A vibrating atomiser disc, 16 mm across and 0.7 mm thick, has to be held in the wall of a toy's water tank so that it can move freely, while water stays on one side and its two 0.7 mm leads come out on the other. The round seat is 19.2 mm across, with its floor as datum; a nozzle's ring, from 6.7 to 9 mm radius, closes to 2.4 mm from that floor, and a level 7 mm wick touches the disc's middle from the wet side. The disc stands upright, and the seat's side walls end 5.5 mm above its centre. The parts meet plain water at room temperature, and 100,000 a year are wanted.

The disc must be gripped softly at its edge, or it won't vibrate, so the ring is silicone. It is compression moulded and stripped off the core that forms its groove.

- The ring is 19 mm across and 3 mm thick. The nozzle closes it to 2.4 mm, a squeeze of 20 % outside the disc and of 26 % at its edge, where the two lips are 2.3 mm thick together. This seals disc and seat at once.
- A groove 16 mm across and 0.7 mm wide holds the disc at mid-thickness. The 13 mm opening leaves a lip of 1.5 mm on its edge and room for the wick.
- A slot 2.2 mm wide on the dry side only lets the leads out at 45°. The lip on the wet side stays whole.
- Two ears rest on the ends of the seat's walls. They stop the ring from turning, so the leads always come out at the same place.

The part in CadQuery (millimetres):

```python
"""Disc seal. The origin lies at mid-thickness, 1.5 mm from the seat's floor before the squeeze; +z points to the nozzle, on the dry side, and +y up."""

import cadquery as cq

DISC_D = 16
DISC_T = 0.7
SEAL_D = 19
SEAL_T = 3
SEAL_EAR = 2
CHEEK_TOP = 5.5
LEAD_ANGLE = 45

# ears rest on the ends of the seat's side walls and key the seal
ears = cq.Workplane("XY", origin=(0, CHEEK_TOP + 0.1, 0)).box(
    SEAL_D, SEAL_EAR, SEAL_EAR, centered=(True, False, True)
)

# for the disc's leads, on the dry side
leads = (
    cq.Workplane("XY", origin=(0, 0, -DISC_T / 2))
    .box(SEAL_D, 2 * 1.1, SEAL_T + DISC_T / 2, centered=(False, True, False))
    .rotate((0, 0, 0), (0, 0, 1), LEAD_ANGLE)
)

seal = (
    cq.Workplane("XY")
    .cylinder(SEAL_T, SEAL_D / 2)
    .union(ears)
    .cut(cq.Workplane("XY").cylinder(SEAL_T, DISC_D / 2 - 1.5))
    .cut(cq.Workplane("XY").cylinder(DISC_T, DISC_D / 2))
    .cut(leads)
)

result = seal
```
